Two taper roller bearings on a 40 mm journal are held and preloaded by a single M12 screw in the journal's end, and this piece carries the screw's force to them. The journal's end is the datum. The outer bearing's inner ring stands 1 mm beyond it and can be pressed on its face between 42 and 56 mm diameter. A shim of 14 × 20 × 1 mm lies on the journal's end, and the piece must seat hard on it, so that the shim's thickness alone sets the preload. The screw is tightened to about 60 kN, and in service the bearings push outward with up to 7 kN. A cap leaves 20 mm of height above the journal's end, of which the screw head takes 12. One per robot, 400 a year.

Most of the screw's 60 kN goes straight into the shim: 60 kN / 149 mm² is about 400 MPa of pressure, as the bore's chamfer opens its mouth to 14.5 mm. Under the screw head it is higher: the head bears out to 17.23 mm diameter at least, and 60 kN / 68 mm² is about 880 MPa, too much for soft steel to bear without settling. I therefore use 42CrMo4, quenched and tempered to at least 1100 MPa tensile strength, which bears about 990 MPa.

The rim acts as a short cantilever, held down by the screw head. The 7 kN from the bearing acts at about 22.5 mm radius, 13.9 mm outside the edge of the head's bearing face. Over the 54 mm circumference at that edge, a 6 mm plate sees about 300 MPa, a third of this steel's yield. Height allows 7 mm at most, so 6 mm leaves 1 mm under the cap.

The outside diameter is 48 mm, which, less the 0.5 mm chamfer, covers the inner ring's face by 2.5 mm all round and stays inside its edge. The bore is 13.5 mm. Both faces are flat, so one ring turned from bar does the job, and it is blackened.

CAD program (OpenSCAD, mm):

```openscad
// Elbow washer. z = 0 is the face that lies on the shim, 1 mm beyond the journal's end; +z points away from the journal.

$fn = 96;

CHAMFER = 0.5;
d = 48;
bore = 13.5;
length = 6;

// A ring about Z, with every outer edge and each mouth of the bore chamfered.
module tube(d, bore, length) {
    r = d / 2;
    b = bore / 2;
    rotate_extrude()
        polygon([
            [b + CHAMFER, 0],
            [r - CHAMFER, 0],
            [r, CHAMFER],
            [r, length - CHAMFER],
            [r - CHAMFER, length],
            [b + CHAMFER, length],
            [b, length - CHAMFER],
            [b, CHAMFER]
        ]);
}

tube(d, bore, length);
```
